This part carries one drive wheel of an indoor robot and slides with it, 8 mm up and 12 mm down. Datum: the wheel's axle at the gearmotor's face; "out" is from that face.

- Gearmotor: 60 mm square flange, pilot 36 x 3, four M5 screws on a 70 circle at 45°.
- Hub: in two 6004 bearings (42 x 12), from 8 to 32 out. Its flange turns from 40 out.
- Two upright 12 mm rods, 52 before and behind the axle, 19 out. On each, two ball bushes 21 x 30, 410 N, 6 apart.
- Spring seats: 104.5 above the axle, pilot 20.4 x 3, 43 N each.
- Lower stops: 32.5 above the axle, less the droop.
- Below the stops it passes a slot 72 wide.

The tyre, 58 out, gets up to 334 N upward and 63 N fore or aft at the floor, 63.5 below the axle. 300 a year.

Bearings, motor and rods must stay square to each other, so one block of 6061-T6 is milled. Outline, bearing bore and motor pilot come from one set-up.

The shape is a T. The stem is 64 mm wide and clears the slot by 4 mm a side; the yoke above is 136 x 72 mm and holds the bushes. The whole is 38 mm thick, which leaves 2 mm to the hub's flange and 8.5 mm of wall on both faces of each bush bore.

The 63 N at the floor acts 132 mm below the bushes' middle: 8.3 N·m. Shared by two rods, with bush centres 36 mm apart, that is 115 N a bush; the 334 N, 39 mm outside the rods, add 181 N crosswise. With the direct side forces that comes to about 235 N, against 410.

The 36 mm pilot bore leaves a 3 mm shoulder behind the bearings, and a circlip groove holds them in front. Each bush bore has a 3 mm floor with a 14 mm way for the rod. The inner corners have 7 mm radii, for a stout cutter.

The part in build123d (millimetres):

```python
"""Carriage, from the axle at the gearmotor's face: z runs outward, and y up."""

import math
from build123d import *

def heading(turn, rise=0):
    """The direction so many degrees round from +x, and up."""
    turn, rise = math.radians(turn), math.radians(rise)
    return Vector(math.cos(turn) * math.cos(rise), math.sin(turn) * math.cos(rise), math.sin(rise))


def polar(radius, turns):
    return [(radius * heading(turn).X, radius * heading(turn).Y) for turn in turns]


CHASSIS_Z = 70
CHASSIS_T = 10
FLOOR = CHASSIS_Z + CHASSIS_T
WHEEL_D = 127
AXLE_Z = WHEEL_D / 2
DROOP = 12
MOTOR_PILOT = 36
MOTOR_SCREWS = polar(35, (45, 135, 225, 315))  # gearhead flange 60, four M5 on a 70 circle
BEARING_D = 42
BEARING_W = 12
BEARING_AT = 8
BEARING_SEAT = BEARING_D - 0.02  # N7
BORE_GROOVE = 44.5
BORE_GROOVE_W = 1.85
CLIP_AT = BEARING_AT + 2 * BEARING_W
CARRIAGE_T, STEM, YOKE, CARRIAGE_FILLET, MOTOR_TAP = 38, 32, 68, 7, 12
ROD_Y = 52
BUSH_D = 21
BUSH_L = 30
BUSH_SPACER = (20, 14, 6)
BUSH_SHOULDER, ROD_WAY = 3, 14  # the bore's floor, and the rod's way through it
SEAT_PILOT = 3
BUSH_STACK = 2 * BUSH_L + BUSH_SPACER[2]
STOP_T = 4
YOKE_Z, YOKE_H = FLOOR + STOP_T + DROOP, BUSH_SHOULDER + BUSH_STACK + SEAT_PILOT


def turned(*profile):
    """A round piece from its half section: radius, height."""
    with BuildPart() as piece:
        with BuildSketch(Plane.XZ):
            Polygon(*profile, align=None)
        revolve(axis=Axis.Z)
    return piece.part


def tapped_end(size, depth, pitch):
    """Half section of a blind tapped hole, from the drill's point to its mouth at height 0."""
    core = (size - pitch) / 2
    return [(0, depth + 4 * pitch + 0.6 * core), (core, depth + 4 * pitch), (core, depth), (size / 2, depth), (size / 2, 0)]


YOKE_LOW = YOKE_Z - AXLE_Z
YOKE_TOP = YOKE_LOW + YOKE_H


def carriage_outline():
    with BuildSketch() as outline:
        Polygon((-STEM, -STEM), (STEM, -STEM), (STEM, YOKE_LOW), (YOKE, YOKE_LOW), (YOKE, YOKE_TOP), (-YOKE, YOKE_TOP), (-YOKE, YOKE_LOW), (-STEM, YOKE_LOW), align=None)
        fillet(outline.vertices().filter_by(lambda v: v.Y > 0 and abs(v.X) < STEM + 1), CARRIAGE_FILLET)
        fillet(outline.vertices().filter_by(lambda v: v.Y < 0 or abs(v.X) > YOKE - 1), 3)
    return outline.sketch


r, groove, pilot = BEARING_SEAT / 2, BORE_GROOVE / 2, MOTOR_PILOT / 2
with BuildPart() as carriage:
    extrude(carriage_outline(), amount=CARRIAGE_T)
    add(turned((0, 0), (pilot + 0.5, 0), (pilot, 0.5), (pilot, BEARING_AT), (r, BEARING_AT), (r, CLIP_AT), (groove, CLIP_AT), (groove, CLIP_AT + BORE_GROOVE_W), (r, CLIP_AT + BORE_GROOVE_W), (r, CARRIAGE_T - 0.8), (r + 0.8, CARRIAGE_T), (0, CARRIAGE_T)), mode=Mode.SUBTRACT)
    with Locations(MOTOR_SCREWS):
        add(turned(*tapped_end(5, MOTOR_TAP, 0.8), (0, 0)), mode=Mode.SUBTRACT)
    with Locations([Location((x, YOKE_LOW, CARRIAGE_T / 2), (-90, 0, 0)) for x in (ROD_Y, -ROD_Y)]):
        bush, way = BUSH_D / 2, ROD_WAY / 2
        add(turned((0, 0), (way, 0), (way, BUSH_SHOULDER), (bush, BUSH_SHOULDER), (bush, YOKE_H - 0.5), (bush + 0.5, YOKE_H), (0, YOKE_H)), mode=Mode.SUBTRACT)

result = carriage.part
```
